A 6 mm air hose runs in a loop from the hinged front panel of a parts washer to a fitting in the cabinet's floor. It moves whenever the panel is opened. We need a small arm that holds the loop's fixed end, so that the movement never reaches the fitting.

The arm hangs from the lower edge of a floor bearer, a steel bar 3 mm thick that runs front to back. Place it 62 mm behind the cabinet's front corners. The hose lies under the arm and crosses it from front to back in two places, 78 and 22 mm to the left of the bearer's middle. Between them it turns back in a U. Cable ties 4.8 mm wide hold it at both places.

Allow for a downward tug of 10 N at the outer tie. Some cleaner may drip on it. Quantity: 3,000 a year.

A flat strip does the job: 102 x 20 mm of 2 mm DC01, cut by laser without a single fold. It is welded under the bearer and powder coated with the cabinet.

Each tie passes through a pair of 6 x 3 mm slots, 10 mm apart, so the hose can't creep along the arm. The weakest section is at the slot nearest the bearer, where 14 mm of width is left. A tug of 10 N acts there on a lever of 61 mm: 10 x 61 / (14 x 2² / 6) = 65 MPa, which this steel bears.

The strip runs 12 mm past the bearer's middle, which leaves room to weld on both sides of the bar. Its corners are rounded to 4 mm and its edges are tumbled, because the hose moves beside them.

CAD program (build123d, mm):

```python
"""Hose arm. The air hose's loop to the door hangs from it. Origin: on its underside, below the bearer."""

from build123d import *

STAY_SHEET = 2.0  # thickness of the strip
SIDES = (-1, 1)
TIE_SLOT, TIE_BRIDGE = (6, 3), 10  # for ties 4.8 wide; from slot to slot
HOSE_ARM = (20, 12)
HOSE_ARM_TIES = (-78, -22)


def tie_slots(face, points, t):
    """Slots for cable ties through a flat; their long way is the flat's y."""
    with BuildSketch(face) as slots, Locations(*points):
        SlotOverall(*TIE_SLOT, rotation=90)
    extrude(slots.sketch, amount=t, both=True, mode=Mode.SUBTRACT)


(width, over), reach = HOSE_ARM, min(HOSE_ARM_TIES)
with BuildPart() as bracket:
    with BuildSketch(), Locations((reach / 2, 0)):
        RectangleRounded(2 * over - reach, width, 2 * STAY_SHEET)
    extrude(amount=STAY_SHEET)
    tie_slots(Plane.XY, [(x + s * TIE_BRIDGE / 2, 0) for x in HOSE_ARM_TIES for s in SIDES], STAY_SHEET)

result = bracket.part
```
